Golfers lock the folding joints of their trolley by hand with this part, often with wet or gloved fingers, and 10,000 are needed a year. It presses on a steel M8 washer, 16 mm across, and pulls on a captive M8 nut that lies 59.6 to 66.4 mm beyond the pressing face, on the same axis. Tightened, it must hold the joint shut against 980 N; slackened by about two turns, it must let the joint open by 2.3 mm.

Holding 980 N on an M8 thread takes about 0.2 × 8 mm × 980 N = 1.6 N m. Across a 60 mm knob that is 26 N from finger and thumb on each side, which a wet hand can give. Two turns free 2.5 mm, enough for the joint.

The body is glass-filled nylon, moulded round an M8 × 80 hexagon bolt. The hexagon carries the torque, and nothing can work loose between knob and bolt. The head sits 9.7 mm above the pressing face, so the bolt reaches 70.3 mm and stands 4 mm past the nut. Under the head the nylon sees about 10 MPa.

The outline has five sides with seven fins on each, for grip. From below the body is cored out round a 19 mm hub, because a solid lump would sink and cool slowly. The hub stands 4 mm proud, which keeps the knob's edge off the joint.

CAD program (FreeCAD, mm):

```python
"""Knob. Five-sided, with a row of fins on each side and a round boss; moulded round its bolt's head. z = 0 is the face that presses on the washer."""

import math

import FreeCAD as App
import Part
from FreeCAD import Vector

Z = Vector(0, 0, 1)
M8_FLATS = 13
M8_HEAD = 5.3
KNOB_D = 60
KNOB_H = 18
KNOB_FLAT = 25
KNOB_FINS = 7
KNOB_FIN_PITCH = 3.8
KNOB_FIN_W = 1.9
KNOB_BOSS = (23, 1.2)
KNOB_BOLT_Z = 9.7


def turned(*outline):
    """An outline of (radius, z) revolved about z."""
    points = [Vector(x, 0, z) for x, z in outline]
    return Part.Face(Part.makePolygon(points + points[:1])).revolve(Vector(), Z, 360)


def regular(z, flat, sides):
    """A regular polygon, flat from the axis to each side, with a side's middle or a corner on x."""
    corner = flat / math.cos(math.pi / sides)
    start = math.pi / sides if sides % 2 else 0
    angles = [start + 2 * math.pi * i / sides for i in range(sides)]
    points = [Vector(corner * math.cos(a), corner * math.sin(a), z) for a in angles]
    return Part.makePolygon(points + points[:1])


def tangent_arc(start, end, tangent):
    """An arc in the XZ plane that leaves start along tangent."""
    chord = end - start
    normal = tangent.cross(Vector(0, 1, 0)).normalize()
    centre = start + normal * (chord.Length ** 2 / (2 * normal.dot(chord)))
    middle = ((start + end) * 0.5 - centre).normalize()
    return Part.Arc(start, centre + middle * (start - centre).Length, end).toShape()


KNOB_EDGE = 4

r = KNOB_D / 2
draft = KNOB_H * math.tan(math.radians(1))


def gap(low, high):
    """The space beside a fin, from y = low to high; it widens upwards, with conical corners at the fins' roots."""
    x, far = KNOB_FLAT, KNOB_FLAT + 9
    z0, z1 = KNOB_EDGE, KNOB_EDGE + KNOB_H
    inward = Part.Face(Part.makePolygon([
        Vector(x, low, z0), Vector(far, low, z0), Vector(far, low, z1),
        Vector(x - draft, low, z1), Vector(x, low, z0),
    ])).extrude(Vector(0, high - low, 0))
    sideways = Part.Face(Part.makePolygon([
        Vector(x, low, z0), Vector(x, high, z0), Vector(x, high + draft, z1),
        Vector(x, low - draft, z1), Vector(x, low, z0),
    ])).extrude(Vector(far - x, 0, 0))
    corners = []
    for y, angle in ((low, 180), (high, 90)):
        corner = Part.makeCone(0, draft, KNOB_H, Vector(x, y, z0), Z, 90)
        corner.rotate(Vector(x, y, z0), Z, angle)
        corners.append(corner)
    return inward.fuse([sideways] + corners)


boss, top = KNOB_BOSS[0] / 2, KNOB_H + KNOB_BOSS[1]
shoulder = Vector(r - 0.2, 0, 9)
rim = Vector(r - 5, 0, 14.5)
boss_foot = Vector(boss + 0.2, 0, KNOB_H - 0.8)
boss_edge = Vector(boss, 0, KNOB_H)
crown = Vector(0, 0, top)
section = Part.Wire([
    Part.LineSegment(crown, Vector(0, 0, KNOB_EDGE)).toShape(),
    Part.LineSegment(Vector(0, 0, KNOB_EDGE), Vector(r, 0, KNOB_EDGE)).toShape(),
    Part.LineSegment(Vector(r, 0, KNOB_EDGE), shoulder).toShape(),
    tangent_arc(shoulder, rim, Vector(-0.2, 0, 5)),
    tangent_arc(boss_foot, rim, Vector(9, 0, -1)),
    Part.LineSegment(boss_foot, boss_edge).toShape(),
    tangent_arc(crown, boss_edge, Vector(1, 0, 0)),
])
knob = Part.Face(section).revolve(Vector(), Z, 360)
# the seam lies in a gap between two fins
knob.rotate(Vector(), Z, 4)

fins = [(i - (KNOB_FINS - 1) / 2) * KNOB_FIN_PITCH for i in range(KNOB_FINS)]
lows = [-r] + [y + KNOB_FIN_W / 2 for y in fins]
highs = [y - KNOB_FIN_W / 2 for y in fins] + [r]
gaps = [gap(low, high) for low, high in zip(lows, highs)]
for side in range(5):
    knob = knob.cut([g.rotated(Vector(), Z, 72 * side) for g in gaps])

hollow = turned((9.7, KNOB_EDGE), (r - 2.6, KNOB_EDGE), (r - 2.9, 9), (r - 6, 12), (9.9, 14.6))
hollow = hollow.common(Part.makeLoft([
    regular(KNOB_EDGE, KNOB_FLAT - 2.2, 5),
    regular(KNOB_EDGE + KNOB_H, KNOB_FLAT - 2.2 - draft, 5),
], True, True))
knob = knob.cut(hollow)
knob = knob.fuse(Part.makeCone(19.2 / 2, 19.4 / 2, KNOB_EDGE)).removeSplitter()
knob = knob.cut(Part.Face(regular(KNOB_BOLT_Z, M8_FLATS / 2, 6)).extrude(Z * M8_HEAD))
knob = knob.cut(Part.makeCylinder(8 / 2, KNOB_BOLT_Z))

result = knob.removeSplitter()
Part.show(result)
```
